A stretched cloth, 1.6 mm thick with 0.8 mm loops, goes round this ring to make a wiping pad 129 mm across with an edge rounded to 8.5 mm, and the user puts ring and cloth on a robot's wheel by hand, at any angle; two a robot make 100,000 a year. Measured from the glass on the wheel's axis, the wheel's underside is at 6 mm and its rim is R41 up to 14 mm, where it steps in, while 12 ribs, 2 mm thick with pointed lower edges, leave bays between R25 and R38. The ring passes 1.8 N m and 25 N of suction to the damp cloth, must let air through its middle, and has to stay below the robot's body at 18.3 mm.

The user takes this part off often, so the fit must find itself. Four pointed dogs rise 8 mm into the bays between the wheel's ribs. Points slide off pointed ribs, so the ring drops in from any angle. At about 34.5 mm radius, 1.8 N m is 13 N on each dog.

Eight tabs hold it, each 5.5 mm wide and 1.4 mm thick at the root, with 0.5 mm of catch over the wheel's rim. Over 8 mm of length that would strain an even tab of ABS by about 1.6 percent; thinning to 0.9 mm at the barb brings it down to about 1.2, and root radii of 0.7 mm spread it.

The outside is 124.2 mm, which cloth and loops bring to 129. The underside is raised inside R48, so only the outer tread presses the cloth and the suction acts on a wide circle. The middle is open to R33 for the air.

It is moulded, open on top between 24 ribs. Blades in the mould draw back from behind the tabs first, so that the barbs can spring off the core.

CAD program (CadQuery, mm):

```python
"""Cleaning ring."""

import math
import cadquery as cq

DRAFT = 1
WALL = 2.5
PLAY = 0.15  # between mouldings that nest
PAD_R, CLOTH, RIM_R, PILE = 64.5, 1.6, 8.5, 0.8  # CLOTH: as stretched; RIM_R: the round edge under the loops, which stand PILE high
PAD_H, RIM_X = 2 * RIM_R + PILE, PAD_R - PILE - RIM_R
WHEEL_R = 41
WHEEL_Z = 6
WHEEL_TOP = 14.5
WHEEL_RIBS = 12
WHEEL_RIB_T = 2
RING_BORE_R, RING_WALL, RING_TOP, RING_TREAD_R, RING_RIBS = 33, 1.9, 16.5, 48, 24
ROOT_R = 1
BAY_R = 1.2
TAB_ROOT_R = 0.7
SNAP, SNAP_TABS, TAB_W, TAB_T, TAB_SLIT = 0.5, 8, 5.5, 1.4, 1.5
DOGS = 4
DOG_R = 36
DOG_T = 2.6
DOG_FLANK = 1.8
DOG_H = 8


def polar(radius, angle, x=0):
    return x + radius * math.cos(math.radians(angle)), radius * math.sin(math.radians(angle))


def slope(height, angle=DRAFT):
    return abs(height) * math.tan(math.radians(angle))


def spun(part, angle):
    """That part turned about Z."""
    return part.rotate((0, 0, 0), (0, 0, 1), angle)


def around(part, count, start=0):
    """That part, count times, evenly spaced about Z."""
    shape = part.val()
    return cq.Workplane("XY").polarArray(0, start, 360, count).eachpoint(lambda loc: shape.moved(loc))


def rib(length, width, z0, z1, draft=DRAFT):
    """A drafted block, length x width at z0."""
    return (
        cq.Workplane("XY", origin=(0, 0, z0))
        .rect(length, width)
        .workplane(offset=z1 - z0)
        .rect(length - 2 * slope(z1 - z0, draft), width - 2 * slope(z1 - z0, draft))
        .loft(ruled=True)
    )


def section(points):
    """A profile; a third number rounds that corner."""
    corners = [p[:2] for p in points]
    profile = cq.Sketch().polygon([*corners, corners[0]])
    for x, z, *radius in points:
        if any(radius):
            profile = profile.vertices(cq.selectors.NearestToPointSelector((x, z, 0))).fillet(radius[0]).reset()
    return profile


def turned(points, arc=360, start=0):
    """That profile revolved about Z."""
    solid = cq.Workplane("XZ").placeSketch(section(points)).revolve(arc, (0, 0, 0), (0, 1, 0))
    return spun(solid, start) if start else solid


def radial(half, x0=0, x1=PAD_R):
    """A YZ profile, given by its +Y half, run out along X from x0 to x1."""
    profile = section([*half, *[(-y, *rest) for y, *rest in half[::-1] if y]])
    return cq.Workplane("YZ", origin=(x0, 0, 0)).placeSketch(profile).extrude(x1 - x0)


def bay(points, count, spoke):
    """The room between two of count spokes, turned from that profile. Its four upright corners are rounded, and the edges that run on smoothly from them."""
    room = turned(points, 360 / count).cut(spoke).cut(spun(spoke, 360 / count))
    return room.edges("%HYPERBOLA").sort(lambda e: e.Length())[-4:].fillet(ROOT_R)


def on_rim(angle, depth=0):
    """Radius and height of a point on the pad's round edge, depth under the cloth's face."""
    x, z = polar(RIM_R - depth, angle, RIM_X)
    return x, z + RIM_R


def pad_core(inner_r):
    """What the cloth is stretched over."""
    return (
        cq.Workplane("XZ")
        .moveTo(inner_r, CLOTH)
        .lineTo(*on_rim(-90, CLOTH))
        .threePointArc(on_rim(0, CLOTH), on_rim(90, CLOTH))
        .lineTo(inner_r, 2 * RIM_R - CLOTH)
        .close()
        .revolve(360, (0, 0, 0), (0, 1, 0))
    )


inner, outer, rim_z, floor = WHEEL_R + PLAY, WHEEL_R + PLAY + RING_WALL, RIM_R + 2.5, CLOTH + WALL
edge, top, sunk, over = on_rim(0, CLOTH)[0], 2 * RIM_R - CLOTH, WHEEL_Z - 1, PAD_H + 1
spoke = radial([(RING_WALL / 2, CLOTH), (RING_WALL / 2 - slope(over - CLOTH), over)])
room = bay([(outer, WHEEL_Z, BAY_R), (RING_TREAD_R - 1.5, WHEEL_Z, ROOT_R + WALL), (RING_TREAD_R + 0.5, floor, BAY_R), (edge - 2.3, floor, 3.3), (edge - 2.1, rim_z, 0.6), (edge + 1, rim_z),
            (edge + 1, PAD_H), (outer - slope(PAD_H - WHEEL_Z), PAD_H)], RING_RIBS, spoke)  # the open top, between two ribs

# between two ribs; a tab stands free in it
window = radial([(TAB_W / 2 + TAB_SLIT - 0.1, WHEEL_Z, TAB_ROOT_R), (TAB_W / 2 + TAB_SLIT + 0.1, RING_TOP)], inner - 2, outer + 2)

# tapered; its barb has a lead-in of 25 degrees and lets go at 55
barb, front, back = WHEEL_R - SNAP, inner - 0.05, inner + TAB_T - 0.05
tab = turned([(front - 1, sunk), (front - 1, WHEEL_Z), (front, WHEEL_Z, TAB_ROOT_R), (inner + 0.1, WHEEL_TOP - SNAP - 0.05), (barb, WHEEL_TOP - 0.05), (barb, WHEEL_TOP + 0.3), (inner + 0.15, RING_TOP),
              (back - 0.5, RING_TOP), (back, WHEEL_Z, TAB_ROOT_R), (back + 1, WHEEL_Z), (back + 1, sunk)], 20, -10)
tab = tab.intersect(radial([(TAB_W / 2 + 1, sunk), (TAB_W / 2 + 1, WHEEL_Z), (TAB_W / 2, WHEEL_Z, TAB_ROOT_R), (TAB_W / 2 - slope(RING_TOP - WHEEL_Z), RING_TOP)]))

# it fills the bay between two ribs; its back slopes, so that the ring can be peeled off from one edge
pitch, point = 360 / WHEEL_RIBS, WHEEL_Z + DOG_H
side = polar(DOG_R, pitch / 2)[1] - WHEEL_RIB_T / 2
wheel_rib = rib(4 * DOG_T, WHEEL_RIB_T, WHEEL_Z, point, -DRAFT).translate((DOG_R, 0, 0))
dog = (
    turned([(RING_BORE_R, sunk), (DOG_R + 2, sunk), (DOG_R + 2, WHEEL_Z), (DOG_R, WHEEL_Z, ROOT_R), (DOG_R - 1, point), (DOG_R - DOG_T + 0.3, point), (RING_BORE_R, WHEEL_Z)], pitch, -pitch / 2)
    .cut(spun(wheel_rib, -pitch / 2))
    .cut(spun(wheel_rib, pitch / 2))
    .intersect(
        cq.Workplane("YZ")
        .polyline([(-side - 1, WHEEL_Z), (side + 1, WHEEL_Z), (side, WHEEL_Z + DOG_FLANK), (0, point - 0.1), (-side, WHEEL_Z + DOG_FLANK)])
        .close()
        .extrude(WHEEL_R)
    )
)

mouth_r = outer - slope(top - WHEEL_Z)
ring = (
    pad_core(RING_BORE_R)
    # the socket's mouth stands over the ribs, inside the hem
    .union(turned([(0, top), (mouth_r, top), (mouth_r - slope(RING_TOP - top, 5), RING_TOP), (0, RING_TOP)]))
    # only the tread presses the cloth
    .cut(turned([(0, CLOTH), (RING_TREAD_R, CLOTH), (RING_TREAD_R - 1.5, WHEEL_Z - WALL, ROOT_R), (0, WHEEL_Z - WALL)]))
    .cut(turned([(0, WHEEL_Z), (inner, WHEEL_Z, ROOT_R), (inner + 0.15, RING_TOP - 1), (inner + 0.7, RING_TOP), (0, RING_TOP)]))
    .union(around(dog, DOGS, pitch / 2))
    .cut(around(window, SNAP_TABS))
    .cut(around(room, RING_RIBS, 180 / RING_RIBS))
    .union(around(tab, SNAP_TABS))
)

result = ring
```
